A welding torch hangs from a swinging shaft, and the welder sets its angle by loosening one screw. This part grips the shaft's insulating bush and carries the torch's arm. The datum is the shaft's axis; x runs along the torch, away from the nozzle.
- Bush: 18 mm outside, 20.5 mm long, then a 28 mm collar with a curved notch. A 3 mm pin at 12.3 mm radius, straight toward the nozzle from the axis (x -12.3), must run in the notch and end the range of the angle.
- Arm: a flat slotted strip, 22 mm wide, whose face lies 28 mm behind the axis. Two M5 screws at x -11.5 and 19 hold it.
- The grip is set from the front, with a socket key.
- A 150 N knock at the nozzle, up to 172 mm from the axis, must not break it.
- Hot and dusty; opened many times a day.
- 400 needed yearly.

One screw has to free and lock the angle, so the clamp is a bored ring with a single slit. It is milled from 6061 plate, bored to 18 mm and then slit, so that the bore is round when the clamp is relaxed. The slit is 1.5 mm wide. The M6 screw crosses it 19 mm from the axis, through a 6.75 mm lug into a thread below, and pulls the ring evenly round the soft bush. Cut straight in the aluminium, that thread would wear out under a screw turned many times a day in hot dust, so it is lined with a stainless wire insert, M6 and 9 mm long. The insert's tap is 7.3 mm across, 0.7 mm too wide for the usual 6.6 mm clearance hole. The lug's hole is therefore 8 mm, which passes both tap and insert, and a 12 mm washer carries the screw's head over it.

The ring is 16 mm in radius, which leaves 7 mm of wall on the closed side. Below it the block runs straight down to the arm's face. A notch 18 mm wide and 11 mm deep in that face saves weight and leaves two feet, one under each arm screw.

A knock pries the arm with about 24 N m, or 800 N on screws 30.5 mm apart. Threads 9.5 mm deep hold that. The stop pin is pressed in beside the bore.

The part in CadQuery (millimetres):

```python
"""Split clamp. The origin is on the shaft's axis, 29 before the clamp; y runs toward the bush's collar, z away from the arm."""

from math import radians, sqrt, tan
import cadquery as cq

UP = (0, 0, 1)
DOWN = (0, 0, -1)
FAR = (0, 1, 0)
PITCH = {2.5: 0.45, 3: 0.5, 4: 0.7, 5: 0.8, 6: 1, 8: 1.25, 10: 1.5, 12: 1.75}
INSERT_TAP, INSERT_CORE, INSERT_PASS = 7.3, 6.3, 8  # for the pinch screw's M6 wire insert: its thread, its core hole, and the lug's hole that passes insert and tap
LEAD_IN = 0.5
TIGHT = 0.02
CLAMP_Y, CLAMP_R, CLAMP_TOP, CLAMP_BACK, CLAMP_LUG, CLAMP_BORE, PINCH_X = (29, 49.5), 16, 27, -28, 6.5, 18, 19
STOP_R = 12.3
STOP_PIN = 3
SLIT = 1.5
SLIT_Z = -1
ARM_SCREWS = (-11.5, 19)


def cut(body, points, way, corners):
    """Sinks a round tool of half section (radius, depth) at each point of the face that looks along way."""
    section = [(0, 0), *[(r, -h) for r, h in corners]]
    if corners[-1][0] > 0:
        section.append((0, -corners[-1][1]))
    tool = cq.Workplane("XZ").polyline(section).close().revolve(360, (0, 0, 0), (0, 1, 0)).val()
    for p in points:
        body = body.cut(tool.moved(cq.Location(cq.Plane(origin=p, normal=way))))
    return body


def bored(body, points, way, d, depth, lead=0):
    return cut(body, points, way, [(d / 2 + lead, 0), *[(d / 2, lead)] * (lead > 0), (d / 2, depth)])


def drilled(body, points, way, d, depth):
    return cut(body, points, way, [(d / 2, 0), (d / 2, depth), (0, depth + d / 2 * tan(radians(20)))])


def tapped(body, points, way, m, depth):
    """A blind thread, with its core hole two pitches deeper."""
    body = bored(body, points, way, m, depth)
    return drilled(body, points, way, m - PITCH[m], depth + 2 * PITCH[m])


CLAMP_W = CLAMP_Y[1] - CLAMP_Y[0]

(y0, y1), mid = CLAMP_Y, sum(CLAMP_Y) / 2
lug_x = sqrt(CLAMP_R**2 - CLAMP_LUG**2)  # where the lug's top meets the round

clamp = (
    cq.Workplane("XZ", origin=(0, y1, 0))
    .moveTo(-CLAMP_R, 0)
    .lineTo(-CLAMP_R, CLAMP_BACK)
    .lineTo(CLAMP_TOP, CLAMP_BACK)
    .lineTo(CLAMP_TOP, CLAMP_LUG)
    .lineTo(lug_x, CLAMP_LUG)
    .threePointArc((0, CLAMP_R), (-CLAMP_R, 0))
    .close()
    .extrude(CLAMP_W)
    .edges("|Y").edges("<Z or >X").fillet(1)
    .edges("|Y").edges(cq.selectors.NearestToPointSelector((lug_x, mid, CLAMP_LUG))).fillet(3.2)
)
pocket = (
    cq.Workplane("XZ", origin=(2, y1, CLAMP_BACK))
    .rect(18, 22)
    .extrude(CLAMP_W)
    .edges("|Y").fillet(3.2)  # round corners
)
slit = (
    cq.Workplane("XZ", origin=(CLAMP_TOP / 2, y1, SLIT_Z))
    .rect(CLAMP_TOP + 2, SLIT)
    .extrude(CLAMP_W)
)
clamp = clamp.cut(pocket).cut(slit)

clamp = bored(clamp, [(0, y1, 0)], FAR, CLAMP_BORE, CLAMP_W, LEAD_IN)
clamp = bored(clamp, [(PINCH_X, mid, CLAMP_R)], UP, 13, CLAMP_R - CLAMP_LUG)
clamp = bored(clamp, [(PINCH_X, mid, CLAMP_LUG)], UP, INSERT_PASS, CLAMP_LUG + 1)
clamp = bored(clamp, [(PINCH_X, mid, SLIT_Z)], UP, INSERT_TAP, 10.5)  # takes the insert, 9 long
clamp = drilled(clamp, [(PINCH_X, mid, SLIT_Z)], UP, INSERT_CORE, 12.5)
clamp = tapped(clamp, [(x, mid, CLAMP_BACK) for x in ARM_SCREWS], DOWN, 5, 9.5)
clamp = drilled(clamp, [(-STOP_R, y1, 0)], FAR, STOP_PIN - TIGHT, 7)

result = clamp
```
